- Purpose: make the lower edge of a thin lampshade stiff, and safe to take hold of.
- The edge is an oval, 440 x 240 mm outside: two half circles of R120 joined by 200 mm straights.
- The wall is 0.46 mm brass sheet. It leans inward as it rises, toward a point 260 mm above the middle of the rim.
- It has one brazed seam, in the middle of a long side.
- Leave a light opening of at least 380 x 200 mm.
- The outside of the shade must stay plain.
- Hands push here with up to 10 N to turn the shade.
- Antique brass look; each lamp needs one at this edge, so 400 a year.

A sheet edge 0.46 mm thick is sharp and bends easily. A round wire along its inside stiffens it, blunts it from below and leaves the outside plain. The wire is 2 mm brass C260, the same alloy as the sheet, so it takes the same patina.

Its centre lies level with the sheet's edge, so half of the wire stands below it and fingers meet a round surface from below. From outside they still meet the sheet's outer corner, which stands 0.7 to 1 mm outside the wire, so the hoop does not make the edge safe by itself. The shade's designer is asked to round that corner to 0.2 mm all the way round, after soldering and before the patina. The edge is safe to take hold of only with this rounding. It takes 0.2 mm of the sheet's 0.46 mm, so it does not reach the solder on the inside, and the hoop is drawn to suit. The centreline is 436 x 237 mm, which leaves 0.05 mm for solder along the leaning wall. The opening that remains is 434 x 235 mm.

The wire is bent to one radius, 118.3 mm, at both ends of the oval. Its ends meet with a 0.2 mm gap in the middle of the long side opposite the shade's seam, so unbroken wire bridges the seam.

The model, in OpenSCAD:

```openscad
// Rim hoop.

$fn = 96;
BEND_FN = 360;  // facets of a full turn of the hoop's ends
eps = 0.01;

BRAZE_GAP = 0.05;
SHADE_L = 440;
SHADE_W = 240;
SHADE_H = 130;
SHADE_TOP = 0.5;  // the top is half the size of the rim
SHADE_T = 0.46;   // the shade's sheet
SEAM_GAP = 0.1;   // half the gap between the hoop's ends
HOOP_D = 2;
RIM_HOOP_Z = 0;
SHADE_APEX = SHADE_H / (1 - SHADE_TOP);

// Half the length, or width, of a wire's centreline that lies inside the shade at height z.
function wire_half(half, z) =
    let (inside = SHADE_T + BRAZE_GAP + HOOP_D / 2)
    half * (1 - z / SHADE_APEX) - inside * norm([1, half / SHADE_APEX]);

// Half the straight, and the end radius, of a wire that lies inside the shade at height z.
function hoop_size(z) =
    let (x = wire_half(SHADE_L / 2, z), r = wire_half(SHADE_W / 2, z))
    [x - r, r];

z = RIM_HOOP_Z;

size = hoop_size(z);
x = size[0];
r = size[1];

// A straight wire along x, from x0 to x1.
module straight(x0, x1, y) {
    translate([x0, y, 0])
        rotate([0, 90, 0])
            cylinder(d = HOOP_D, h = x1 - x0);
}

// The half-round end of the hoop, on the +x side.
module bend() {
    translate([x, 0, 0])
        rotate([0, 0, -90])
            rotate_extrude(angle = 180, $fn = BEND_FN)
                translate([r, 0])
                    circle(d = HOOP_D, $fn = 96);
}

module hoop() {
    union() {
        for (side = [0, 1])
            mirror([side, 0, 0]) {
                straight(SEAM_GAP, x + eps, r);
                bend();
            }
        straight(-x - eps, x + eps, -r);
    }
}

hoop();
```
